This plate is the foot of a small robotic arm that stands on a school desk, often unfastened. Positions are in mm from the arm's vertical turning axis, with x toward the electronics.

- Three M3 pillars carry the arm, at radius 50 and at 60°, 180° and 300°.
- A driver board stands on M3 posts at (69, ±28.5) and (121, ±28.5).
- A controller stands on M3 posts at (137.2, −22.8), (152.4, 28.0), (180.4, 28.0) and (185.5, −24.0).
- A 9 mm bundle of leads is tied down at (129.5, 22).
- Everything else, payload included, weighs 1.2 kg. At full reach it tips the base with 1.15 N m in any direction, and the arm must still stand.
- Bought feet, 8 mm high with M3 threads, go wherever they help.
- Users may also screw the plate to a bench.
- Footprint at most 320 × 200 mm; 400 a year.

The plate has to be heavy and wide. Five feet on a 75 mm radius, 60° apart, put the nearest tipping line 65 mm from the axis. To restore 1.15 N m there, the whole arm must weigh 1.15 / (9.81 × 0.065) = 1.80 kg, so the plate owes at least 0.6 kg.

Steel 3 mm thick gives 0.67 kg and 1.19 N m. Aluminium of the same thickness would weigh 0.23 kg and let the arm fall.

The outline is a 170 mm circle with a 94 mm tail that ends at x = 196, beyond the last board post. Six more feet support the tail at y = ±40. Four slots of 26 × 4 mm take bench screws, and two short slots 12 mm apart take the cable tie round the bundle. The controller's edge, at y = −38, lies over the middle of the bench slot at (160, −38), so a screw there goes in only with the controller off. The driver board's serial socket juts out to y = 38 over the slot at (98, 38) and leaves only that slot's end, near x = 109, open to a screwdriver; the other two slots can be reached with the boards on. A 50 mm centre hole and three triangular windows are also cut.

The part is flat, so one laser program makes every feature. Tumbling and black powder coat finish it.

CAD program (CadQuery, mm):

```python
"""Base plate."""

from math import cos, radians, sin
import cadquery as cq

M3_CLEAR = 3.4
CORNER_R = 2
PLATE_T = 3
BASE_R, BASE_HOLE, TAIL_W, TAIL_END = 85, 50, 94, 196
FOOT_R, FOOT_Y, FOOT_XS = 75, 40, (70, 130, 190)
WINDOW_IN, WINDOW_OUT, WINDOW_W, WINDOW_R, WINDOW_ANGLES = 37, 68, 56, 4, (-90, 0, 90)
SLOT_L, SLOT_W, SLOT_XS = 26, 4, (98, 160)
TIE_SLOT_L, TIE_SLOT_W, TIE_AT = 6, 3, (129.5, 22)
PILLAR_R = 50
PILLAR_ANGLES = (-60, 60, 180)
WRAP_D = 9


def polar(radius, angle):
    return radius * cos(radians(angle)), radius * sin(radians(angle))


FEET = [polar(FOOT_R, a) for a in range(60, 360, 60)] + [(x, j * FOOT_Y) for x in FOOT_XS for j in (-1, 1)]
PILLARS = [polar(PILLAR_R, a) for a in PILLAR_ANGLES]
DRIVER_X = 95
DRIVER_HOLES = [(i * 26, j * 28.5) for i in (-1, 1) for j in (-1, 1)]
UNO_AT = (188, -38)
UNO_HOLES = [(13.97, 2.54), (15.24, 50.8), (66.04, 7.62), (66.04, 35.56)]
POSTS = [(DRIVER_X + x, y) for x, y in DRIVER_HOLES] + [(UNO_AT[0] - y, UNO_AT[1] + x) for x, y in UNO_HOLES]

tail = cq.Workplane("XY").box(TAIL_END, TAIL_W, PLATE_T, centered=(False, True, False))
plate = cq.Workplane("XY").circle(BASE_R).extrude(PLATE_T).union(tail).edges("|Z").fillet(CORNER_R)

window = (
    cq.Workplane("XY")
    .polyline([(WINDOW_IN, 0), (WINDOW_OUT, -WINDOW_W / 2), (WINDOW_OUT, WINDOW_W / 2)])
    .close()
    .extrude(PLATE_T)
    .edges("|Z")
    .fillet(WINDOW_R)
)
for angle in WINDOW_ANGLES:
    plate = plate.cut(window.rotate((0, 0, 0), (0, 0, 1), angle))

result = (
    plate.faces(">Z")
    .workplane(origin=(0, 0, 0))
    .hole(BASE_HOLE)
    .pushPoints(FEET + PILLARS + POSTS)
    .hole(M3_CLEAR)
    .pushPoints([(x, j * (FOOT_Y - SLOT_W / 2)) for x in SLOT_XS for j in (-1, 1)])
    .slot2D(SLOT_L, SLOT_W)
    .cutBlind(-PLATE_T)
    .center(*TIE_AT)
    .rarray(WRAP_D + TIE_SLOT_W, 1, 2, 1)
    .slot2D(TIE_SLOT_L, TIE_SLOT_W, 90)
    .cutBlind(-PLATE_T)
)
```
